- Back shell of a toy robot's torso; 200,000 a year, indoor use.
- Datum: x from the middle, y rearward from the seam, z above the hip axis, mm.
- Front shell: four 4.8 posts along y at (±18, 75) and (±27.5, 42), tips at y -3.
- Neck: 23 across down to z 77.5, its end sloping to z 77.2 at the peg; below it an upright 12 peg at x 0, 17 flange at z 73.6 to 75.2, friction ring at 72.5; turns ±45°, where a corner on the flange, 12 from the axis, meets a stop rib in each shell.
- Arms: 10 pegs on axes through (±44, 0, 67), falling outward 20°; 15 flange 12.8 to 14.4 inboard of there, friction ring at 15.5.
- Pelvis: 26 wide collar through the floor at z 14.2, rear end y 12, with a 32 wide flange above.
- Speaker: 28 across, face at y 15.5, z 54; washers under screws at (±17.2, 54) clamp its 1.1 rim.
- Pouch cell: 42 x 25 x 6, back at y 10, middle z 33.5; it swells. Tray screws at (±25.2, 35.8).
- Charging socket: mouth at (27, 11.6, 51.6), body 6.4 x 6.5, plugged from behind; a rib of the front shell, ending at the seam, backs it against the plug.
- Rear belt: 2.6 pegs at (±15, 27.5).
- Screws: 2.3 tapping, heads 4.4 across.
- Both shells together carry 8.9 N m from the pelvis.

Speaker, cell, socket and screws all face forward or backward, so I mould the shell in ABS with the pull along y. The wall is 1.6. The rim stops 0.04 short of the seam, so the screw bosses close first.

The four bosses reach 4 past the seam, which keeps the front shell's posts short. Half-bores in plates trap neck and arm pegs, with a wider seat for each friction ring.

Nineteen holes about 2.5 mm wide let the speaker sound out. Behind the cell stand seven 1.1 ribs at 5.5 pitch, their edges at y 11. The 1 mm left takes soft foam, so the cell can swell without meeting a hard edge. A web ties each tray post to the screw boss beside it.

The socket sits in a close pocket, and an 8.6 recess outside lets the plug's grip enter. The floor's grip on the pelvis flange under 8.9 N m has to be tested.

CAD program (CadQuery, mm):

```python
"""Torso rear."""

import math
import cadquery as cq

WALL = 1.6
SKIN_DRAFT = 1.5
DRAFT = 0.7
SHUT_OFF = 3.5  # draft of the openings at which core and cavity shut on each other
COVE = WALL / 2
SEAM = 0.04  # each half ends this short of the middle, so that the bosses close first
PLAY = 0.2
REACH = 36  # bosses and ribs are drawn this long and end in the wall
PILOT_R = 0.9
CLEAR_R = 1.25
POST_R, WELL_R, BOSS_R, SPIGOT = 2.4, 2.4, 3.7, 1
TORSO_JOINT = -4
CORD, SQUEEZED = 1.5, 1.2  # O-ring, free and fitted; the neck's is greased, the others run dry
FLANGE = 2.5
RING_PLATE = (3.6, 6.4)
RING_AT = 4.5
STOP_W = 2.6  # tip of a stop rib
HEAD_Z = 109.5
NECK_R, NECK_DROP, NECK_PEG_R, NECK_RANGE = 11.5, 32.5, 6, (-45, 45)
CHEST = [(0, 39, 83.5, -27, 22, 0.95, 0.48, 0.47), (14, 38.5, 84, -26.2, 22, 0.95, 0.48, 0.47), (26, 32, 85.5, -23, 20.5, 0.95, 0.55, 0.52),
         (35, 30, 87.3, -18, 17, 0.95, 0.65, 0.58), (42, 30, 87.6, -15.5, 15, 0.95, 0.72, 0.62), (48, 30, 84, -13.5, 13, 0.95, 0.72, 0.62)]
WAIST = [(13, -27, 27, -21.5, 19.5, 0.78, 0.78), (16.5, -30, 30, -24.3, 21.3, 0.78, 0.78), (20, -27.7, 27.7, -22.6, 19.4, 0.78, 0.78),
         (29, -27.7, 27.7, -23.2, 19.4, 0.78, 0.78), (38, -28.3, 28.3, -23.4, 19.6, 0.78, 0.78), (50, -28.3, 28.3, -22.5, 18.6, 0.78, 0.78)]
WAIST_FLOOR, FLANK_X, ARMPIT_Z, WING_TILT = 14.2, 35, 59, 20
BELT_PEG = (15, 27.5, 1.3)
BELT_PEG_L = 2.6
TORSO_SCREWS = [(-18, 75), (18, 75), (-27.5, 42), (27.5, 42)]
SPEAKER_AT, SPEAKER_R, SPEAKER_RIM, SPEAKER_SCREW_X = (15.5, 54), 14, 1.1, 17.2  # y and z of its face
CELL, CELL_AT = (42, 25, 6), (10, 33.5)  # 602540 pouch cell, y of its back and z
PAD, PAD_Z, PAD_FITTED = (36, 15, 1.5), 29.5, 1  # foam behind it, which lets it swell
TRAY_WALL = 1.2
TRAY_EAR_T = 2
TRAY_SCREWS = [(-25.2, 35.8), (25.2, 35.8)]
SOCKET_AT, SOCKET_WELL_R = (27, 11.6, 51.6), 4.3  # middle of its mouth, and the recess for the plug's grip
DC_SOCKET_WIDE = 6.4  # body width
DC_SOCKET_HIGH = 6.5  # height of the front block
DC_SOCKET_AXIS = 3.6  # from the socket's foot, which faces the middle, to the plug's axis
HIP_Y = 3
COLLAR = (13, 16, -13, 9)  # half widths of neck and flange, front and back
SHOULDER = (44, 0, 67)
SHOULDER_PEG_R, SHOULDER_SINK, TAIL_PLATE = 5, 11, (9, 10.6)  # its seat lies so far in from the arm's pivot


def slope(degrees):
    return math.tan(math.radians(degrees))


def polar(radius, degrees, centre=(0, 0)):
    return centre[0] + radius * math.cos(math.radians(degrees)), centre[1] + radius * math.sin(math.radians(degrees))


def point(axes, *values):
    return cq.Vector(*(values[axes.index(a)] for a in "xyz"))


def both_sides(corners):
    """A symmetric outline from its right half."""
    return [*corners, *((-c[0], *c[1:]) for c in reversed(corners))]


def oblong(centre, width, height):
    return [(centre[0] + i * width / 2, centre[1] + j * height / 2) for i, j in ((-1, -1), (1, -1), (1, 1), (-1, 1))]


def outline(axes, station, corners, grow=0):
    """A closed wire through corners (u, v, radius), grown all round."""
    flat = [cq.Vector(*c[:2]) for c in corners]
    way = math.copysign(1, sum(a.cross(b).z for a, b in zip(flat, flat[1:] + flat[:1])))
    turns = []
    for k, corner in enumerate(corners):
        into, out = (flat[k] - flat[k - 1]).normalized(), (flat[(k + 1) % len(flat)] - flat[k]).normalized()
        bend = math.atan2(into.cross(out).z, into.dot(out))
        mitre = cq.Vector(into.y + out.y, -into.x - out.x).normalized() * (1 / math.cos(bend / 2))
        tip, radius = flat[k] + mitre * (grow * way), (*corner, 0)[2]
        radius = radius and max(radius + grow * way * math.copysign(1, bend), 0.2)
        run = radius * math.tan(abs(bend) / 2)
        middle = tip - mitre * math.copysign(radius * (1 - math.cos(bend / 2)), bend)
        turns.append([point(axes, station, p.x, p.y) for p in (tip - into * run, middle, tip + out * run)])
    edges = []
    for turn, following in zip(turns, turns[1:] + turns[:1]):
        if (turn[0] - turn[2]).Length > 1e-6:
            edges.append(cq.Edge.makeThreePointArc(*turn))
        edges.append(cq.Edge.makeLine(turn[2], following[0]))
    return cq.Wire.assembleEdges(edges)


def slab(axes, corners, start, end, draft=DRAFT, grow=0):
    """An outline extruded from start to end; it widens by the draft on the way."""
    return cq.Solid.makeLoft([outline(axes, s, corners, grow + abs(s - start) * slope(draft)) for s in (start, end)], True)


def wedge(axes, corners, draft=-DRAFT, reach=REACH):
    """An outline extruded to both sides of the parting plane, with draft on each."""
    return cq.Solid.makeLoft([outline(axes, s, corners, abs(s) * slope(draft)) for s in (-reach, 0, reach)], True)


def layer(axes, low, high):
    """All between two heights, with draft on both faces."""
    return wedge(axes, oblong((0, (low + high) / 2), 160, high - low), reach=min(REACH, (high - low) / slope(DRAFT) / 3))


def turned(axes, centre, profile):
    """A profile of (radius, station) revolved about an axis through centre."""
    rim = outline(axes[2] + axes[1] + axes[0], centre[1], [(centre[0] + r, s) for r, s in profile])
    return cq.Solid.revolve(cq.Face.makeFromWires(rim), 360, point(axes, 0, *centre), point(axes, 1, *centre))


def pin(axes, centre, radius, start, end, draft=DRAFT):
    """A round pin of that radius at start; it widens by the draft toward end."""
    return turned(axes, centre, [(0, start), (radius, start), (radius + abs(end - start) * slope(draft), end), (0, end)])


def section(axes, station, u0, u1, v0, v1, k0, k1, crown):
    """Two smooth arches that meet in the parting plane and lean away from it by the draft."""
    top, edges = u0 + (u1 - u0) * crown, []
    for high in (v0, v1):
        a, b = u0 + slope(SKIN_DRAFT) * k0 * abs(high), u1 - slope(SKIN_DRAFT) * k1 * abs(high)
        poles = [(u0, 0), (a, k0 * high), (top + k0 * (a - top), high), (top + k1 * (b - top), high), (b, k1 * high), (u1, 0)]
        p = [point(axes, station, *q) for q in poles[::1 if high > 0 else -1]]
        edges.append(cq.Edge.makeSpline([p[0], (p[2] + p[3]) * 0.5, p[5]],
                                        tangents=[(p[1] - p[0]) * 6, (p[3] - p[2]) * 3, (p[5] - p[4]) * 6],
                                        parameters=[0.0, 0.5, 1.0], scale=False))
    return cq.Wire.assembleEdges(edges)


def even(rows, count):
    """Rows at even steps, on curves that pass through the given ones and never overshoot them."""
    steps = [math.hypot(b[0] - a[0], max(abs(v - u) for u, v in zip(a[1:5], b[1:5]))) for a, b in zip(rows, rows[1:])]
    rates = [[(v - u) / h for u, v in zip(a, b)] for a, b, h in zip(rows, rows[1:], steps)]
    slopes = [rates[0], *([2 * p * q / (p + q) if p * q > 0 else 0 for p, q in zip(a, b)] for a, b in zip(rates, rates[1:])), rates[-1]]
    out = []
    for i in range(count):
        s, k = i * sum(steps) / (count - 1), 0
        while k < len(steps) - 1 and s > steps[k]:
            s, k = s - steps[k], k + 1
        t, h = s / steps[k], steps[k]
        out.append([(1 + 2 * t) * (1 - t) ** 2 * a + t * (1 - t) ** 2 * h * p + t * t * (3 - 2 * t) * b + t * t * (t - 1) * h * q
                    for a, b, p, q in zip(rows[k], rows[k + 1], slopes[k], slopes[k + 1])])
    return out


def sculpt(axes, rows, inset=0, count=14):
    """A smooth solid through rows. With inset it is the room that a ball of that radius leaves inside; a negative one grows it."""
    rows = [(*r, 0.5)[:8] for r in rows]
    if inset:
        fine, depth, way = even(rows, 600), abs(inset), math.copysign(1, inset)
        rows = []
        for row in even([r for r in fine if fine[0][0] + depth <= r[0] <= fine[-1][0] - depth], 40):
            near = [(r, math.sqrt(depth ** 2 - (r[0] - row[0]) ** 2)) for r in fine if abs(r[0] - row[0]) < depth]
            rows.append([row[0], *(s * max(s * r[i] + d for r, d in near) for i, s in zip(range(1, 5), (way, -way, way, -way))), *row[5:]])
    return cq.Solid.makeLoft([section(axes, *r) for r in even(rows, count)])


def depth_at(body, spot):
    """Where a line along the pull leaves the body at the rear."""
    x, z = spot
    line = cq.Edge.makeLine(cq.Vector(x, 1, z), cq.Vector(x, REACH, z))
    return max(v.Y for v in line.intersect(body).Vertices())


def post(room, spot, tip, deep=9):
    """A boss and the pilot hole of a tapping screw."""
    floor = min(depth_at(room, spot) + 0.3, tip + deep + 4)
    mouth, narrowest = tip - 0.5, PILOT_R + 0.04 - abs(floor - tip) * slope(0.6)
    hole = turned("yxz", spot,
                  [(0, mouth), (PILOT_R + 0.8, mouth), (PILOT_R + 0.04, tip + 0.3), (narrowest, floor), (0, floor)])
    return pin("yxz", spot, POST_R, tip, REACH), hole


def well(spot, end):
    """A boss that takes a screw's head, the socket for the post that it closes on, and the screw's way in."""
    floor, seat = end + SPIGOT, end + SPIGOT + WALL
    socket = pin("yxz", spot, POST_R + 0.1, floor, end - 0.5, 8)
    way_in = turned("yxz", spot,
                    [(0, floor - 0.3), (CLEAR_R, floor - 0.3), (CLEAR_R, seat), (WELL_R, seat),
                     (WELL_R + REACH * slope(DRAFT), seat + REACH), (0, seat + REACH)])
    return pin("yxz", spot, BOSS_R, end, REACH), socket, way_in


def plate(corners, start=0):
    return slab("yxz", corners, start, REACH)


def stop(radius, angle, start, end):
    """A rib that meets the flank of a flange's corner at the end of its swing."""
    corner, foot = cq.Vector(*polar(radius * math.sqrt(2), angle)), cq.Vector(*polar(radius, angle + 45))
    tip, heel = sorted((corner + (foot - corner) * (0.1 + k / radius) for k in (0, STOP_W)), key=lambda p: abs(p.y))
    blunt, flare = (math.copysign(k, tip.x - heel.x) for k in (0.7, REACH * slope(DRAFT)))
    rib = [(heel.x, heel.y), (tip.x, tip.y), (tip.x + blunt, tip.y), (tip.x + blunt + flare, REACH), (heel.x - flare, REACH)]
    return slab("zxy", rib, start, end, 0)


def swivel(radius, span):
    """The seat of a swivel peg: a bearing plate, and behind its flange a plate round its friction ring; then their bore."""
    plates = [plate([(span[0], low), (span[1], low), (span[1], high), (span[0], high)]) for low, high in ((0, WALL), RING_PLATE)]
    bore, seat, lip = radius + 0.1, radius + SQUEEZED, RING_AT + CORD / 2 + 0.15
    return plates, turned("zxy", (0, 0),
                          [(0, -0.8), (bore, -0.8), (bore, 2.6), (seat, 2.6), (seat, lip), (bore, lip + 0.1),
                           (bore, RING_PLATE[1] + 0.8), (0, RING_PLATE[1] + 0.8)])


NECK_SEAT = cq.Location(cq.Plane((0, 0, HEAD_Z - NECK_DROP), (-1, 0, 0), (0, 0, -1)))
SHOULDER_AXIS = cq.Vector(math.cos(math.radians(WING_TILT)), 0, -math.sin(math.radians(WING_TILT)))
SHOULDER_SEAT = cq.Location(cq.Plane(cq.Vector(*SHOULDER) - SHOULDER_AXIS * SHOULDER_SINK,
                                     cq.Vector(-SHOULDER_AXIS.z, 0, SHOULDER_AXIS.x), SHOULDER_AXIS * -1))


def waist(inset=0):
    return sculpt("zxy", WAIST, inset, 18)


def chest(inset=0):
    return sculpt("xzy", [(-r[0], *r[1:]) for r in CHEST[:0:-1]] + CHEST, inset, 17)


def wing(z, out=0):
    return FLANK_X + out + (z - ARMPIT_Z) * slope(WING_TILT), z


def torso_skin():
    flanks = wedge("yxz", both_sides([(FLANK_X - 1.5, 20), (FLANK_X, 36, 20), (FLANK_X, ARMPIT_Z), (*wing(86), 2.5),
                                      (wing(86)[0] - 9, 92)]))
    upper = chest().intersect(flanks).clean()
    return upper.fuse(waist().intersect(layer("yxz", WAIST_FLOOR, 60)).clean())


def torso_room():
    """It runs out through the sleeves under both wings."""
    flank, floor, sill = FLANK_X - WALL, WAIST_FLOOR + WALL, ARMPIT_Z + 0.6
    flanks = wedge("yxz", both_sides([(flank - 1.5, 20), (flank, 36, 20), (flank, 90)]))
    sleeves = wedge("yxz", both_sides([wing(sill, WALL), wing(95, WALL)]), -SHUT_OFF)
    upper = chest(WALL).intersect(flanks.fuse(sleeves)).clean().Solids()[0]
    corners = []
    for e in upper.Edges():
        middle = e.positionAt(0.5)
        if abs(abs(middle.x) - flank) < 0.6 and abs(middle.y) > 1 and abs(e.startPoint().z - e.endPoint().z) > 1.5:
            corners.append(e)
    lower = waist(WALL).intersect(slab("yxz", oblong((0, floor + 30), 160, 60), 0, REACH, -DRAFT)).clean().Solids()[0]
    bottom = min(lower.Faces(), key=lambda f: f.Center().z)
    rim = max(bottom.Edges(), key=lambda e: e.Length())
    # Rounded edges of the room leave a radius in the shell's inside corners
    return upper.fillet(COVE, corners).fuse(lower.fillet(COVE, [rim]))


room = torso_room()
ribs = []  # bosses and ribs that stand in the room
notches = []  # cuts that open toward the parting
windows = []  # cuts that open away from it

for spot in TORSO_SCREWS:
    boss, socket, way_in = well(spot, TORSO_JOINT)
    ribs.append(boss)
    notches.append(socket)
    windows.append(way_in)

plates, bore = swivel(NECK_PEG_R, (-12, 12))
plates.append(stop(NECK_PEG_R + FLANGE, NECK_RANGE[1], WALL - 0.5, RING_PLATE[0] + 0.5))
ribs += [p.moved(NECK_SEAT) for p in plates]
notches.append(bore.moved(NECK_SEAT))
notches.append(pin("zxy", (0, 0), NECK_R + 0.4, HEAD_Z - NECK_DROP + 0.4, HEAD_Z, 0))

near, far = TAIL_PLATE
plates, bore = swivel(SHOULDER_PEG_R, (-13, 24))
plates.append(plate([(-7, near), (24, near), (24, far), (-7, far)]))
tail_bore = pin("zxy", (0, 0), SHOULDER_PEG_R + 0.1, near - 0.8, far + 0.6, 0)
shoulder_ribs = [p.moved(SHOULDER_SEAT) for p in plates]
shoulder_ribs.append(plate(oblong((FLANK_X - 4.2, ARMPIT_Z - 0.55), 6.4, 1.3)))  # sill of the armpit
shoulder_notches = [bore.moved(SHOULDER_SEAT), tail_bore.moved(SHOULDER_SEAT)]
ribs += shoulder_ribs + [r.mirror("YZ") for r in shoulder_ribs]
notches += shoulder_notches + [n.mirror("YZ") for n in shoulder_notches]

# For the pelvis' collar
opening = HIP_Y + COLLAR[3] + PLAY
notches.append(slab("yxz", oblong((0, WAIST_FLOOR + 1), 2 * (COLLAR[0] + 0.1), 5), opening, -1, SHUT_OFF))
x, z, radius = BELT_PEG
inside = depth_at(waist(), (x, z)) - (BELT_PEG_L + 0.3)
windows += [pin("yxz", (s * x, z), radius + 0.07, inside, 26, 0.5) for s in (-1, 1)]

# Grille, speaker seat, the cell's posts and ribs and the socket's pocket
face, z = SPEAKER_AT
ribs.append(turned("yxz", (0, z),
                   [(SPEAKER_R - 1.6, face), (SPEAKER_R + 0.2, face), (SPEAKER_R + 0.25, face - 0.9),
                    (SPEAKER_R + 1.2, face - 0.9), (SPEAKER_R + 1.5, 26), (SPEAKER_R - 1.9, 26)]))
for s in (-1, 1):
    boss, hole = post(room, (s * SPEAKER_SCREW_X, z), face - SPEAKER_RIM)
    ribs.append(boss)
    notches.append(hole)
tip = CELL_AT[0] - CELL[2] + TRAY_EAR_T - TRAY_WALL
for spot, beside in zip(TRAY_SCREWS, TORSO_SCREWS[2:]):  # a web ties each post to the well beside it
    boss, hole = post(room, spot, tip)
    web = plate(oblong([a * 0.6 + b * 0.4 for a, b in zip(spot, beside)], 3.6, 2.6), tip)
    ribs += [boss, web]
    notches += [hole, pin("yxz", spot, POST_R + 0.3, tip, -1)]
for k in range(-3, 4):
    ribs.append(plate(oblong((5.5 * k, PAD_Z), 1.1, PAD[1]), CELL_AT[0] + PAD_FITTED))
grille = [(0, z), *(polar(4.4, 60 * k, (0, z)) for k in range(6)), *(polar(8.8, 30 * k, (0, z)) for k in range(12))]
windows += [pin("yxz", spot, 1, face + 1, 25, SHUT_OFF) for spot in grille]

x, y, z = SOCKET_AT
body = oblong((x + DC_SOCKET_HIGH / 2 - DC_SOCKET_AXIS, z), DC_SOCKET_HIGH, DC_SOCKET_WIDE)
for tie in (oblong((x + 0.5, z), 2.4, 13.4), oblong((x + 5, z), 6, 3)):
    ribs.append(plate(tie, y + 0.1))
ribs += [slab("yxz", body, y - 4.5, REACH, grow=1.2), pin("yxz", (x, z), SOCKET_WELL_R + 1.2, y - 0.2, REACH)]
notches.append(slab("yxz", body, y, y - 5, grow=0.1))
windows.append(turned("yxz", (x, z),
                      [(0, y - 0.3), (2.1, y - 0.3), (2.1, y + 1), (SOCKET_WELL_R, y + 1), (SOCKET_WELL_R + 0.3, 26), (0, 26)]))

# The room and all that lies beyond the rim, less the ribs
hollow = slab("yxz", oblong((0, 0), 400, 400), SEAM, SEAM - 100, 0).fuse(room).cut(*ribs)

result = (
    cq.Workplane(obj=torso_skin())
    .cut(cq.Workplane(obj=hollow))
    .cut(cq.Workplane().newObject(notches))
    .cut(cq.Workplane().newObject(windows))
)
```
